This part joins an underwater vehicle's rear thruster to its deck and locates the pressure hull. Datum: deck top z = 0, centreline y = 0, thruster mounting face x = 0, x aft.

- Deck: four 5.5 mm holes at x = -45 and -7, y = ±66.
- Thruster block: 68 mm round, centred at z = 39 on the face x = 0, with M4 threads at y = ±20, z = 27 and 51.
- Hull: axis at z = 125, tube 210 mm across. Its rear rim is 238 mm across, from x = -30 to -22, with a 5 mm blend in front and a notch at the bottom 12 wide and 7 deep. It is lowered in from above and must neither slide nor roll.

A cable passes 100 mm to port of the centreline. Loads: 150 N down at x = 128 from a careless hand, and 100 N along the hull when the vehicle is stood on end. Fresh water. One a year.

The part is a thruster bracket and a hull locator in one, with curved seats, and only one is needed. Printed PA12 gives those shapes without tooling and doesn't corrode.

An 11 mm wall carries the thruster. The hand's moment is 150 × 128 = 19,200 N mm. At the lower bolt holes about 117 mm of wall remains, so the stress is 19,200/(117 × 11²/6) = 8 MPa.

Ahead of the wall, a cradle 56 mm high follows the tube with 1 mm of room. A slot 8.6 mm wide takes the 8 mm rim, with 0.3 mm on each side, and stops it sliding. It is open at the top, so the hull drops in. A key 11.6 mm wide enters the notch with 0.2 mm each side, which holds roll to about 0.1 degree; its chamfered top finds the notch.

The 12 mm base has blind holes for four M5 heat-set inserts, because threads cut in nylon would wear.

The model, in build123d:

```python
"""Tail support. Carries the tail thruster; its keyed slot takes the hull's rear rim, so the hull can neither slide nor roll."""

from build123d import *

CLEAR = {3: 3.4, 4: 4.5, 5: 5.5, 6: 6.6, 10: 10.2, 16: 16.2}  # clearance holes
INSERT_L = {3: 5, 4: 6, 5: 8}  # heat-set inserts, in holes of d + 1
SIDES = (-1, 1)  # port, starboard
AXIS_H = 125  # above the deck
HULL_D = 210
HULL_L = 357
RIM_D = 238
CLOSURE_T = 8
NOTCH_W = 12
NOTCH_H = 7
NOTCH_PLAY = 0.4
MOUNT_H = 39  # the thruster block's axis above the deck
MOUNT_D = 68
MOUNT_HOLES = (40, 24)
SUPPORT_X, SUPPORT_L, SUPPORT_W, SUPPORT_BASE, SUPPORT_WALL, CRADLE_H = 379, 55, 176, 12, 11, 56
SUPPORT_HOLES = [(x, s * 66) for x in (-45, -7) for s in SIDES]


def grid(length, width):
    return [(a * length / 2, b * width / 2) for a in SIDES for b in SIDES]


UP = (Align.CENTER, Align.CENTER, Align.MIN)
CUT = Mode.SUBTRACT

rim_x = HULL_L - CLOSURE_T - SUPPORT_X
with BuildPart() as support:
    with BuildSketch():
        RectangleRounded(SUPPORT_L, SUPPORT_W, 4, align=(Align.MAX, Align.CENTER))
    extrude(amount=SUPPORT_BASE)
    with BuildSketch(Plane.YZ):
        Trapezoid(SUPPORT_W - 8, MOUNT_H + MOUNT_D / 2, 52, align=(Align.CENTER, Align.MIN))
    extrude(amount=-SUPPORT_WALL)
    fillet(support.edges().filter_by(Axis.X).group_by(Axis.Z)[-1], 25)
    with BuildSketch(Plane.YZ.offset(-SUPPORT_L)):
        Rectangle(SUPPORT_W - 8, CRADLE_H, align=(Align.CENTER, Align.MIN))
    extrude(amount=SUPPORT_L + rim_x)
    # room for the tube, the blend and the rim
    for x, length, d in ((-SUPPORT_L, SUPPORT_L + rim_x, HULL_D + 2), (rim_x - 6, 6, HULL_D + 12), (rim_x - 0.3, CLOSURE_T + 0.6, RIM_D + 2)):
        with BuildSketch(Plane.YZ.offset(x)):
            with Locations((0, AXIS_H)):
                Circle(d / 2)
        extrude(amount=length, mode=CUT)
    with BuildSketch(Plane.YZ.offset(rim_x - 1)) as key:
        Rectangle(NOTCH_W - NOTCH_PLAY, AXIS_H - RIM_D / 2 + NOTCH_H - 2, align=(Align.CENTER, Align.MIN))
        chamfer(key.vertices().group_by(Axis.Y)[-1], 1.5)
    extrude(amount=CLOSURE_T + 2)
    with BuildSketch(Plane.YZ):
        with Locations(*[(y, MOUNT_H + z) for y, z in grid(*MOUNT_HOLES)]):
            Circle(CLEAR[4] / 2)
    extrude(amount=-SUPPORT_WALL, mode=CUT)
    with Locations(*SUPPORT_HOLES):
        Cylinder(6 / 2, INSERT_L[5] + 2, align=UP, mode=CUT)

result = support.part
```
